This is the outer wall of a driverless carrier's chassis, standing under the deck's edge. Heights are from the floor, and y is from the centre line.

Requirements:
- Outer face 719 long and 701 wide, with corner radii of 23.5, to match the deck and the trims that seat on it.
- Deck underside at 128. Keep at least 35 clear of the floor.
- Lower trims: 12 M3 screws at height 86. Safety-edge rails: 14 M3 screws at 52.5. On the front face the nearest screw is at y = ±120.
- Charging block on the rear face: M4 at y = ±54, height 111. Its studs and cable lugs pass through within y = ±40.
- Battery retainer on the rear face: M4 at y = ±79, height 114.
- One 6 mm cable passage for each safety edge, on the right side.
- The nose may be pushed against an obstacle with 1.1 kN.
- Dry indoor use; 200 a year.

One closed wall has to carry every trim, so I make it from a single laser-cut strip of 4 mm S235. All its holes are cut flat. It is then bent round at four corners, welded under the deck and coated with the chassis.

The strip is 89 mm high and stops 39 mm above the floor. Its ends meet at the middle of the nose with a 0.4 mm weld gap, 120 mm from the nearest screw.

At 4 mm the wall holds eight turns of an M3 thread and more than five of M4, so it needs no nuts behind it. An 88 × 20 mm window in the rear face passes the charging studs and lugs. Two 6 mm holes pass the safety edges' leads.

The closed ring is too large for a tumbler. Both edges of its foot are within reach of hands, so they get a 0.3 mm break, brushed at the bench.

The model, in CadQuery:

```python
"""Chassis rim."""

import cadquery as cq

SIDES = (-1, 1)  # left, right
FORE = (-1, 0, 0)
AFT = (1, 0, 0)
EDGE_BREAK = 0.3  # cut edges that a hand meets are broken so far
PLATE_L = 750
SHELL_FRONT, SHELL_REAR, SHELL_Y, SHELL_R = -372, 360, 357, 30
SHELL_MIDDLE = (SHELL_FRONT + SHELL_REAR) / 2
RIM_INSET = 6.5  # the chassis rim lies so far inside the shell
GAP_FRONT, GAP_REAR = -118, 239  # the bumpers leave the wheels free
SILL_LOW = 62
BUMPER_LOW = 43
EDGE_RAIL_Z = (BUMPER_LOW + SILL_LOW) / 2
GROUND_CLEARANCE = 39
SILL_SCREW_Z, SILL_END_SCREW_Y = 86, 200
FRONT_SILL_SCREW_X, SIDE_SILL_SCREW_PITCH, REAR_SILL_SCREW_X = -150, 260, 270
EDGE_SCREW_Y, EDGE_SCREW_X = (-290, -120, 120, 290), {"front": (-310, -140), "rear": (262,)}
EDGE_LEAD_X, EDGE_LEAD_D = {"front": GAP_FRONT - 8, "rear": GAP_REAR + 8}, 6  # each edge has its lead at its right end and its resistor at the left one
RIM_T = 4
DECK_Z = 128
RIM_FRONT, RIM_REAR, RIM_Y = SHELL_FRONT + RIM_INSET, SHELL_REAR - RIM_INSET, SHELL_Y - RIM_INSET
WELD_GAP = 0.2
RETAINER_SCREWS = [(s * 79, 114) for s in SIDES]
CHARGE_Z = 111
CHARGE_SCREW_Y = 54
CHARGE_WINDOW = (88, 20)
SILL_SCREWS = {
    "front": [((RIM_FRONT, s * SILL_END_SCREW_Y, SILL_SCREW_Z), FORE) for s in SIDES] + [((FRONT_SILL_SCREW_X, s * RIM_Y, SILL_SCREW_Z), (0, s, 0)) for s in SIDES],
    "rear": [((RIM_REAR, s * SILL_END_SCREW_Y, SILL_SCREW_Z), AFT) for s in SIDES] + [((REAR_SILL_SCREW_X, s * RIM_Y, SILL_SCREW_Z), (0, s, 0)) for s in SIDES],
    "side": [(((GAP_FRONT + GAP_REAR + k * SIDE_SILL_SCREW_PITCH) / 2, s * RIM_Y, SILL_SCREW_Z), (0, s, 0)) for s in SIDES for k in SIDES]}
SILL_TAPS = [place for places in SILL_SCREWS.values() for place in places]
EDGE_SCREWS = {which: [((end, y, EDGE_RAIL_Z), out) for y in EDGE_SCREW_Y] + [((x, s * RIM_Y, EDGE_RAIL_Z), (0, s, 0)) for s in SIDES for x in EDGE_SCREW_X[which]]
               for which, end, out in (("front", RIM_FRONT, FORE), ("rear", RIM_REAR, AFT))}
EDGE_TAPS = EDGE_SCREWS["front"] + EDGE_SCREWS["rear"]
EDGE_LEADS = {which: ((x, RIM_Y, EDGE_RAIL_Z), (0, 1, 0)) for which, x in EDGE_LEAD_X.items()}
RIM_TAPS = {3: SILL_TAPS + EDGE_TAPS, 4: [((RIM_REAR, y, z), AFT) for y, z in RETAINER_SCREWS + [(s * CHARGE_SCREW_Y, CHARGE_Z) for s in SIDES]]}


def outline(inset):
    """The shell's plan, drawn in by inset, as a block of the rim's height."""
    return (
        cq.Workplane("XY", origin=(SHELL_MIDDLE, 0, GROUND_CLEARANCE))
        .rect(SHELL_REAR - SHELL_FRONT - 2 * inset, 2 * (SHELL_Y - inset))
        .extrude(DECK_Z - GROUND_CLEARANCE)
        .edges("|Z")
        .fillet(SHELL_R - inset)
    )


def drill(at, way, d):
    """A drill through the rim, from a place whose z points along way."""
    return cq.Workplane(cq.Plane(origin=at, normal=way)).circle(d / 2).extrude(-RIM_T)


brushed = True

seam = cq.Workplane("XY", origin=(-PLATE_L / 2, 0, GROUND_CLEARANCE)).rect(PLATE_L, 2 * WELD_GAP).extrude(DECK_Z - GROUND_CLEARANCE)
rim = outline(RIM_INSET).cut(outline(RIM_INSET + RIM_T)).cut(seam)  # the welded seam
if brushed:  # both edges of its foot
    rim = rim.faces("<Z").edges().filter(lambda e: e.Length() > 2 * RIM_T).chamfer(EDGE_BREAK)
for at, way in EDGE_LEADS.values():  # the bumpers' leads
    rim = rim.cut(drill(at, way, EDGE_LEAD_D))
window = (  # behind the charging block
    cq.Workplane("YZ", origin=(0, 0, CHARGE_Z))
    .rect(*CHARGE_WINDOW)
    .extrude(PLATE_L)
    .edges("|X")
    .fillet(RIM_T)
)
rim = rim.cut(window)
for d, places in RIM_TAPS.items():
    for at, way in places:
        rim = rim.cut(drill(at, way, d))

result = rim
```
